Track tension on a stair-climbing truck is set by pushing the end roller's axle outward along a slot. An M8 set screw does the pushing at each end of the axle. This part is the fixed abutment that the screw threads through.

- Base: a 4 mm stainless 304 plate, part of a welded frame.
- Screw axis: parallel to the plate, 6.6 mm above its face.
- Along the screw, measured from the axle's nominal position: the plate ends at 61 mm, and a window for the lock nut and its spanner, 24 mm wide across the screw, starts at 39 mm. The nut must bear on the abutment at 38 mm.
- Across the screw the plate reaches 20 mm to one side and 28 mm to the other.
- Thrust: 4 kN at worst, when the drive stalls in reverse.
- Half of them sit on the machine's outermost faces, so it should stand low.
- Wet, gritty stairs; adjusted a few times a year.

Quantity: 1,200 a year.

A threaded block that takes 4 kN along the plate needs thread length and a broad foot, and little else. Flat bar of stainless 304 suits it: it welds to the plate without a change of metal and needs no coating.

The piece is sawn to 12 x 20 x 13 mm, drilled and tapped. The 12 mm lie along the screw and give the M8 thread one and a half diameters. They also fit between the plate's end and the nut's seat. The 20 mm across leave 6 mm of metal between the thread and the weld on each side.

The screw pushes 6.6 mm above the plate and tries to tip the block over its back edge: 4 kN x 6.6 mm = 26 Nm. The nut's side would lift, but it hangs 1 mm over the window and can't be welded. So a 4 mm fillet along each side, 11 mm long, holds the block down. At the window's end these carry 26 Nm x 3 / (2 x 11² mm²), about 330 N/mm, of lift and 4 kN / 22 mm = 180 N/mm of thrust. Together that is about 135 MPa in their 2.8 mm throats, where 304 allows some 230 MPa. Any weld across the back must keep clear of the thread, which begins 2.6 mm above the plate.

At 13 mm high it keeps 2.4 mm of metal over the thread and stands little further out than the screw itself. The faces stay square, so the nut beds flat. Tumbling takes off the saw's burrs.

CAD program (OpenSCAD, mm):

```openscad
// Tension lug. The origin is the middle of its foot, 44 mm from the axle's nominal position; x runs along the screw toward the axle, z away from the plate.

$fn = 96;

TENSION_LUG = [12, 20, 13];
THREAD = 8;  // M8, tapped through
HOLE_Z = TENSION_LUG[2] / 2 + 0.1;
eps = 0.01;

difference() {
    translate([-TENSION_LUG[0] / 2, -TENSION_LUG[1] / 2, 0])
        cube(TENSION_LUG);
    translate([0, 0, HOLE_Z])
        rotate([0, 90, 0])
            cylinder(d = THREAD, h = TENSION_LUG[0] + 2 * eps, center = true);
}
```
